On the right side of a toy robot, this is the half of a four-armed, clawed wheel that faces the body and takes the drive: up to 0.12 N m from a steel axle with a 4 mm hexagon, which ends 1.1 mm beyond the wheel's middle plane. On the body's side a sleeve 10.5 mm across, with a 7.9 mm bore, 7.2 mm deep, ends 5.4 mm from that plane, and the outer half offers a 7.9 mm cup with its floor 1.1 mm beyond the plane, and a 4 mm post on each arm, 14.1 mm from the axis, reaching 1.6 mm past the plane, for a 2 x 6 tapping screw with a 3.8 mm head. Claws with sockets 3 mm deep and about 11 mm high fit on each arm, centred 39 mm out, with a 4 mm peg that passes through the arm at 38.5 mm, and a sideways push of 30 N at a claw's tip, 43 mm from the axis, must not work the wheel loose; 80,000 are needed a year.

The sideways push tilts the wheel on its axle with 30 × 43 = 1,290 N mm, which matters more here than the drive torque. A hexagon only as long as the wall is thick would soon be worn loose. So the hub is a tube that holds about 13 mm of the axle.

The tube is 7.8 mm across. Plastic round a hexagon tends to split at the corners, so both ends are hooped: nearly 7 mm of it stands in the sleeve, the other end in the outer half's cup.

The hexagon measures 4.05 mm at the axle's end and widens slightly to the mouth, so that its core draws out. There the sleeve does the centring. A cone at the mouth helps the axle in.

Four screw wells open toward the body, and each centres a post of the outer half. The arms are hollow ABS with walls of about 1.5 mm, except along the leading edge, where the side is 2.2 to 2.8 mm thick and may sink. Each ends in a knuckle with a 3 mm tongue that carries the claw. The knuckle's rod, 4 mm thick, and the hub's rim, up to 3.6 mm, cool later still and may sink too. The mould opens along the axle.

The model, in build123d:

```python
"""Right inner cross: z runs from the wheel's middle plane toward the body, and the treads are the claws."""

import math
from functools import cache
from build123d import *

DRAFT = 1
CORE_DRAFT = 0.7  # on ribs, posts and bores
WINDOW_DRAFT = 3  # on the rod's notch
PLAY, FIT = 0.1, 0.15  # clearances: the usual one, and that round the claws' pegs
PASS_D = 2.3
WELL_D = 4.3
BOSS_D = 4
TUBE_D = 6.6
SPIGOT = 1.2
WELL_FLOOR = 2.6
ARMS = 4
ARM_HALF, ARM_ROOM, ARM_END = 4.8, 3.3, 32.5
ARM_EDGE = [(7.4, 11.6), (7.1, 21), (6.3, ARM_END), (-3.6, ARM_END), (-7.6, 29.3), (-8.6, 25), (-10.6, 22)]
ARM_HOLLOW = [(6, 8.8), (5.7, 21), (4.9, 31.1), (-3.3, 30.6), (-6.6, 28.3), (-7.2, 24.5), (-8.4, 21.5)]
ARM_BEVEL, BEVEL_DROP = [(-8.6, 9), (-7.7, 26)], 1.7  # the crease along the leading edge
ARM_BOSS, BOSS_FOOT_R, BOSS_TOP_R, BOSS_TOP, BOSS_RING_R = (-2.3, 26), 6.3, 3.6, 6.75, 2.2
BOSS_CORE = [(0, ARM_ROOM), (4, ARM_ROOM), (2.6, 4.8), (0, 4.8)]
HUB_FOOT_R = 9.7
HUB_TOP_R = 7.4
HUB_LIP_R = 6.4
HUB_FLOOR_R = 5.3
HUB_TOP = 6.9
HUB_FLOOR = 5.3
HUB_SEAT = 1.1
HUB_TUBE_D = 7.8
HUB_SPIGOT = 7
PANEL_LINE = [(-6.5, 6), (-6.5, 13.2), (0, 14.1), (2.3, 7.5)]
GROOVE_W, GROOVE_DEPTH = 0.6, 0.45
CROSS_SCREW = (0, 14.1)
CROSS_PARTING = 0.4  # from the middle plane to the foot of the screw wells
HEAD_SECTION = [(46.6, 0), (46.2, 4.6), (37.4, 8.5), (31, 5), (30.9, 0)]  # height and half thickness
HEAD_EDGE = [(-14.7, 45.3), (-13.7, 37), (-6, 31.4), (-2.3, 32), (6.7, 32), (6.7, 34.2)]
HEAD_HOLLOW = [(-13.1, 44), (-12.2, 37.8), (-5.6, 33.2), (-5.6, 44.8)]
ROOT_LINE = [(-0.5, 34.2), (-2.3, 34.6), (-3.5, 35.5), (-4, 37.3), (-4.3, 46.3)]  # where knuckle and tread meet
ROD, ROD_HALF, ROD_CHAMFER = [(-7.4, 28.2), (-5.4, 31.1), (-14, 38.2), (-16.7, 36.3), (-16.6, 35.2)], 4, 0.9
ROD_NOTCH, ROD_NOTCH_HALF = [(-17.5, 35.1), (-15.7, 35.3), (-15.8, 36.3), (-17.5, 36.4)], 1.5
DISC_ARC, DISC_HALF, DISC_CHAMFER = [(-14.7, 34.3), (-13.9, 27.8), (-9.6, 22.9)], 3, 0.5
DISC_ROOT = [(-7.5, 22.9), (-3, 32.8), (-13, 35.5)]  # inside arm and head
DISC_LINE = [(-12.9, 32.4), (-12, 28.2), (-8.7, 25.4)]
TONGUE, TONGUE_HALF = [(-5, 33.5), (6.3, 33.5), (6.3, 35), (9.5, 35), (9.5, 33.6), (14.5, 32.9), (15.5, 41.5), (5, 44.1), (-5, 44.3)], 3
TREAD_WALL = 1.3
TREAD_SCREWS = [((-0.3, 38.5), TONGUE_HALF), ((22.5, 34.7), 0)]  # place and parting


def toward(start, distance, angle):
    return start[0] + distance * math.cos(math.radians(angle)), start[1] + distance * math.sin(math.radians(angle))


AXLE_AF = 4


def inset(points, by):
    """A closed outline moved inward."""
    turn = math.copysign(1, sum(a[0] * b[1] - a[1] * b[0] for a, b in zip(points, points[1:] + points[:1])))
    out = []
    for a, b, c in zip(points[-1:] + points[:-1], points, points[1:] + points[:1]):
        m, n = (Vector(p[1] - q[1], q[0] - p[0]).normalized() * turn for p, q in ((a, b), (b, c)))
        out.append(tuple(Vector(b) + (m + n) * (by / (1 + m.dot(n))))[:2])
    return out


def outline(points, z=0, plane=Plane.XY):
    with BuildSketch(plane.offset(z), mode=Mode.PRIVATE) as sketch:
        with BuildLine():
            Polyline(*points, close=True)
        make_face()
    return sketch.sketch


def rise(height, angle):
    return abs(height) * math.tan(math.radians(angle))


def drafted(points, z0, z1, draft=DRAFT, mode=Mode.ADD, plane=Plane.XY):
    """An outline at z0, drawn to z1 with draft."""
    return loft([outline(points, z0, plane), outline(inset(points, rise(z1 - z0, draft)), z1, plane)], ruled=True, mode=mode)


def turned(profile, at=(0, 0), mode=Mode.ADD):
    """A profile of (radius, z), revolved about an upright axis."""
    return revolve(outline(profile, plane=Plane((*at, 0), (1, 0, 0), (0, -1, 0))), Axis((*at, 0), (0, 0, 1)), mode=mode)


def post(at, d, root, tip, draft=CORE_DRAFT, mode=Mode.ADD):
    """A round post, or the pin that cores a hole; d is at its tip."""
    return turned([(0, root), (d / 2 + rise(tip - root, draft), root), (d / 2, tip), (0, tip)], at, mode)


def peg(at, d, root, tip, lead_in=0.3, draft=CORE_DRAFT, mode=Mode.ADD):
    """A peg with a lead-in; d is at its root."""
    way = math.copysign(1, tip - root)
    end = d / 2 - rise(tip - root - way * lead_in, draft)
    return turned([(0, root), (d / 2, root), (end, tip - way * lead_in), (end - lead_in, tip), (0, tip)], at, mode)


def screw_well(at, parting, top, mode=Mode.SUBTRACT):
    """The bores of a screw well: the seat of the boss's spigot, the passing hole and the room for the head."""
    seat = BOSS_D / 2 + PLAY
    return turned([(0, parting - 1), (seat + 0.2, parting - 1), (seat + 0.2, parting), (seat, parting + 0.3), (seat, parting + SPIGOT), (PASS_D / 2, parting + SPIGOT),
                   (PASS_D / 2, parting + WELL_FLOOR), (WELL_D / 2, parting + WELL_FLOOR), (WELL_D / 2 + rise(top - parting, CORE_DRAFT), top), (0, top)], at, mode)


def hexagon(across_flats):
    return [toward((0, 0), across_flats / math.sqrt(3), 60 * k) for k in range(6)]


def spun(point, angle, about=(0, 0)):
    return tuple(Vector(about) + (Vector(point) - Vector(about)).rotate(Axis.Z, angle))[:2]


def each_arm(points):
    return [[spun(p, 360 / ARMS * k) for p in points] for k in range(ARMS)]


CROSS_EDGE, CROSS_HOLLOW = sum(each_arm(ARM_EDGE), []), sum(each_arm(ARM_HOLLOW), [])


@cache
def head_hollow():
    with BuildPart() as hollow:
        extrude(outline(inset([(y, z or -3) for y, z in HEAD_SECTION], TREAD_WALL), -20, Plane.YZ), 30, dir=(1, 0, 0))
        drafted(HEAD_HOLLOW, 0, 10, mode=Mode.INTERSECT)
    return hollow.part


def knuckle():
    """The end of the top arm: head, rod, quarter disc and the tread's tongue."""
    with BuildPart() as disc:
        with BuildSketch():
            with BuildLine():
                ThreePointArc(*DISC_ARC)
                Polyline(DISC_ARC[-1], *DISC_ROOT, DISC_ARC[0])
            make_face()
        extrude(amount=DISC_HALF)
        chamfer(disc.edges().filter_by(GeomType.CIRCLE).sort_by(Axis.Z)[-1], DISC_CHAMFER)
        with BuildSketch(Plane.XY.offset(DISC_HALF)):
            with BuildLine():
                ThreePointArc(*DISC_LINE)
            trace(line_width=GROOVE_W)
        extrude(amount=-GROOVE_DEPTH, mode=Mode.SUBTRACT)
    with BuildPart() as end:
        extrude(outline(HEAD_SECTION, -20, Plane.YZ), 30, dir=(1, 0, 0))
        drafted(HEAD_EDGE + ROOT_LINE, 0, 10, CORE_DRAFT, Mode.INTERSECT)
        loft([outline(ROD), outline(inset(ROD, 0.05), ROD_HALF - 2 * ROD_CHAMFER), outline(inset(ROD, ROD_CHAMFER), ROD_HALF)], ruled=True)
        drafted(ROD_NOTCH, 0, ROD_NOTCH_HALF, WINDOW_DRAFT, Mode.SUBTRACT)
        add(disc.part)
        extrude(outline(TONGUE), TONGUE_HALF, dir=(0, 0, 1))
        add(head_hollow(), mode=Mode.SUBTRACT)
        post(TREAD_SCREWS[0][0], BOSS_D + 2 * FIT, 0, TONGUE_HALF, 0, Mode.SUBTRACT)
    return end.part


@cache
def cross_half():
    """What the outer and the inner cross have in common."""
    end = knuckle()
    with BuildPart() as cross:
        drafted(CROSS_EDGE, 0, ARM_HALF)
        (x0, y0), (x1, y1) = ARM_BEVEL
        for arm in range(ARMS):
            bevel = [[(x, y, ARM_HALF + 0.1), (x - 3.6, y + skew, ARM_HALF + 0.1), (x - 3.6, y + skew, ARM_HALF - 1.2 * BEVEL_DROP)] for x, y, skew in ((x0, y0, -1.9), (x1, y1, 0))]
            loft([Face(Wire.make_polygon(corners)).rotate(Axis.Z, 360 / ARMS * arm) for corners in bevel], ruled=True, mode=Mode.SUBTRACT)
        with BuildSketch(Plane.XY.offset(ARM_HALF)):
            with PolarLocations(0, ARMS):
                add(outline(PANEL_LINE))
                add(outline(inset(PANEL_LINE, GROOVE_W)), mode=Mode.SUBTRACT)
        extrude(amount=-GROOVE_DEPTH, mode=Mode.SUBTRACT)
        turned([(0, ARM_ROOM), (HUB_FOOT_R, ARM_ROOM), (HUB_FOOT_R, ARM_HALF), (HUB_TOP_R, HUB_TOP), (HUB_LIP_R, HUB_TOP), (HUB_FLOOR_R, HUB_FLOOR), (0, HUB_FLOOR)])
        with PolarLocations(0, ARMS):
            add(end)
        for at, in each_arm([ARM_BOSS]):
            ring, sunk = BOSS_RING_R + GROOVE_W, BOSS_TOP - GROOVE_DEPTH
            turned([(0, 2), (BOSS_FOOT_R, 2), (BOSS_FOOT_R, ARM_HALF), (BOSS_TOP_R, BOSS_TOP), (ring, BOSS_TOP), (ring, sunk), (BOSS_RING_R, sunk), (BOSS_RING_R, BOSS_TOP), (0, BOSS_TOP)], at)
            turned(BOSS_CORE, at, Mode.SUBTRACT)
        drafted(CROSS_HOLLOW, 0, ARM_ROOM, mode=Mode.SUBTRACT)
    return cross.part


@cache
def make_right_inner_cross():
    seat, mouth = 2 * PLAY - HUB_SEAT, HUB_FLOOR + HUB_SPIGOT
    with BuildPart() as cross:
        add(cross_half())
        peg((0, 0), HUB_TUBE_D, ARM_ROOM + 0.2, seat)
        peg((0, 0), HUB_TUBE_D, HUB_FLOOR, mouth)
        drafted(hexagon(AXLE_AF + PLAY / 2), seat, mouth, -0.55, Mode.SUBTRACT)  # snug at the axle's end; the sleeve centres the mouth
        turned([(0, mouth), (AXLE_AF * 0.68, mouth), (0, mouth - AXLE_AF * 0.68)], mode=Mode.SUBTRACT)
        for screw, in each_arm([CROSS_SCREW]):
            post(screw, TUBE_D - 0.3, ARM_ROOM + 0.2, CROSS_PARTING)
            screw_well(screw, CROSS_PARTING, HUB_TOP)
    return cross.part


result = make_right_inner_cross()
```
